A clockwork toy motor is built between two steel side plates. Five identical spacers hold them together, and two of the five have a second job.

- Plates: 0.46 mm thick, inner faces 12.6 mm apart, with 1.65 mm holes for the spacers.
- One spacer anchors the mainspring, whose end loop has an inside diameter of 2.5 mm. The loop is centred 2.1 mm from the spacer's middle and pulls sideways with up to 16 N.
- Another passes through a plastic holder with a 2.5 mm bore.
- The plates must stay parallel, and the joint must not loosen under repeated winding. The motor is never taken apart.
- Light oil, indoor use.
- 150,000 a year.

At 150,000 a year a headed pin beats a turned one: it wastes no metal and comes quickly off the header. C10C is ductile enough for its ends to be riveted over the plates, and zinc keeps it from rusting.

The body is 2.4 mm, which slides into both the spring's loop and the holder's bore with 0.1 mm play. It is 12.6 mm long between square shoulders, and these set the plates' distance. The 1.6 mm tenons pass the holes and are spread to 2.3 mm heads, 0.35 mm high.

The spring's pull is the worst load. Even at mid-span, 16 N × 12.6 / 4 = 50 N mm on a section of 1.36 mm³ gives 37 MPa, so the plain spacer is also strong enough as the spring's post. Both ends are alike, so it can't be put in the wrong way round.

CAD program (build123d, mm):

```python
"""Pillar."""

from math import atan2, tan
from build123d import *

FRAME_X = 6.3
FRAME_T = 0.46
PILLAR_D = 2.4
TENON_D = 1.6
HEAD_FLARE, HEAD_H = 0.7, 0.35  # how far a riveted end spreads, and its height


def turns(corners):
    """Each corner with the ways in and out of it, and its turn (left is positive)."""
    points = [Vector(c[0], c[1]) for c in corners]
    for k, corner in enumerate(corners):
        way_in = (points[k] - points[k - 1]).normalized()
        way_out = (points[(k + 1) % len(points)] - points[k]).normalized()
        turn = atan2(way_in.cross(way_out).Z, way_in.dot(way_out))
        yield points[k], corner[2] if len(corner) > 2 else 0, way_in, way_out, turn


def outline(corners, plane=Plane.XY):
    """The face inside an outline of lines and tangent arcs."""
    stops, edges = [], []
    for point, radius, way_in, way_out, turn in turns(corners):
        reach = radius * tan(abs(turn) / 2)
        stops.append((point - way_in * reach, point + way_out * reach))
        if reach:
            edges.append(Edge.make_tangent_arc(stops[-1][0], way_in, stops[-1][1]))
        else:
            edges.append(None)
    wire = []
    for k, arc in enumerate(edges):
        start, end = stops[k][1], stops[(k + 1) % len(stops)][0]
        wire += [arc] if arc else []
        wire += [Edge.make_line(start, end)] if (end - start).length > 1e-6 else []
    return plane * Face(Wire(wire))


def rivet_end(diameter, z, way, riveted):
    """The corners of a tail from z outward: upset to a head, or straight with the same metal."""
    r, head = diameter / 2, (diameter + HEAD_FLARE) / 2
    if riveted:
        return [(r, z), (head, z), (head, z + way * HEAD_H, 0.2), (0, z + way * HEAD_H)]
    end = z + way * HEAD_H * (head / r) ** 2
    return [(r, end - way * 0.2), (r - 0.2, end), (0, end)]


def pillar_profile(riveted=True):
    half = [(PILLAR_D / 2, FRAME_X), (TENON_D / 2, FRAME_X)] + rivet_end(TENON_D, FRAME_X + FRAME_T, 1, riveted)
    return [(c[0], -c[1], *c[2:]) for c in half[::-1]] + half


riveted = True
profile = pillar_profile(riveted)

with BuildPart() as piece:
    revolve(outline(profile, Plane.XZ), axis=Axis.Z)

result = piece.part
```
